A motor's disc brake needs a hub that passes 30 Nm from the shaft to a friction disc while the disc slides freely along it. The hub sits on Ø25.02 with an 8 x 7 x 28 mm key standing 3 mm out of the shaft, between a shoulder and a circlip 30 mm behind it. Measured from the shoulder, the 6 mm thick disc starts at 1.5 mm, moves about 1 mm forward as its linings wear, and has an involute spline of 34 teeth, module 1.25, 20°, with a smallest diameter of 40.5 mm; the disc is fitted from behind, the armature's Ø48 hole surrounds the hub from 10.5 mm and the magnet's Ø42 bore from 18.5 mm, and 4,000 hubs are made a year in a dry-running brake.

The hub must drive a sliding disc and still reach into a magnet bore narrower than the spline. So it has two parts: teeth of Ø45 at the front and a plain Ø38 neck behind, which clears the Ø42 bore by 2 mm all round. The neck is also smaller than the tooth roots, so the hob runs out freely.

The teeth are full for 10.5 mm, which covers the disc both new and worn. They end in a cone that leads the disc on from behind.

At 30 Nm the teeth together carry 30 / 0.02125 = 1,412 N. On 34 flanks of 2.25 x 6 mm that is about 3 MPa if all share, which is low enough for sliding contact.

The hub is turned from C45 bar, its keyway broached and its teeth hobbed. The Ø25 bore is 0.02 mm tight on the shaft, so the hub can't rock on its key. At the keyway's corners 2.7 mm of steel is left under the neck's surface.

The part in CadQuery (millimetres):

```python
"""Hub."""

from math import acos, cos, pi, radians, sin, tan
import cadquery as cq

HUB_L = 30
HUB_BORE = 25
HUB_NECK = 38
HUB_KEYWAY = 15.8
HUB_KEY_WIDTH = 8
SPLINES = 34
SPLINE_MODULE = 1.25
SPLINE_L = 13
SPLINE_R = SPLINES * SPLINE_MODULE / 2


def spline_flanks(foot, tip, play):
    """Foot, middle and tip of each involute flank, in order round the axis."""
    def point_at(r, tooth, side):
        angle = radians(20)
        roll = acos(min(SPLINE_R * cos(angle) / r, 1))
        half = pi / SPLINES / 2 + play / SPLINE_R / 2 + tan(angle) - angle - tan(roll) + roll
        turn = 2 * pi * tooth / SPLINES + side * half
        return r * cos(turn), r * sin(turn)

    return [[point_at(r, tooth, side) for r in (tip, SPLINE_R, foot)[::side]] for tooth in range(SPLINES) for side in (-1, 1)]


def spline(flanks):
    sketch = cq.Workplane("XY").moveTo(*flanks[0][0]).threePointArc(*flanks[0][1:])
    for start, middle, end in flanks[1:]:
        sketch = sketch.lineTo(*start).threePointArc(middle, end)
    return sketch.close()


HUB_R = SPLINE_R + SPLINE_MODULE
HUB_FLANKS = spline_flanks(SPLINE_R - 1.25 * SPLINE_MODULE, HUB_R + 0.1, 0)
HUB_PROFILE = [(HUB_NECK / 2 - 1, HUB_L), (HUB_NECK / 2, HUB_L - 1), (HUB_NECK / 2, SPLINE_L + 1), (HUB_R, SPLINE_L - 2.5), (HUB_R, 0)]

teeth = spline(HUB_FLANKS).extrude(HUB_L)
keyway = cq.Workplane("XY").box(HUB_KEYWAY, HUB_KEY_WIDTH, HUB_L, centered=(False, True, False))  # DIN 6885

result = (
    cq.Workplane("XZ")
    .polyline([(HUB_BORE / 2, 0), (HUB_BORE / 2, HUB_L), *HUB_PROFILE])
    .close()
    .revolve(360, (0, 0, 0), (0, 1, 0))
    .intersect(teeth)
    .cut(keyway)
)
```
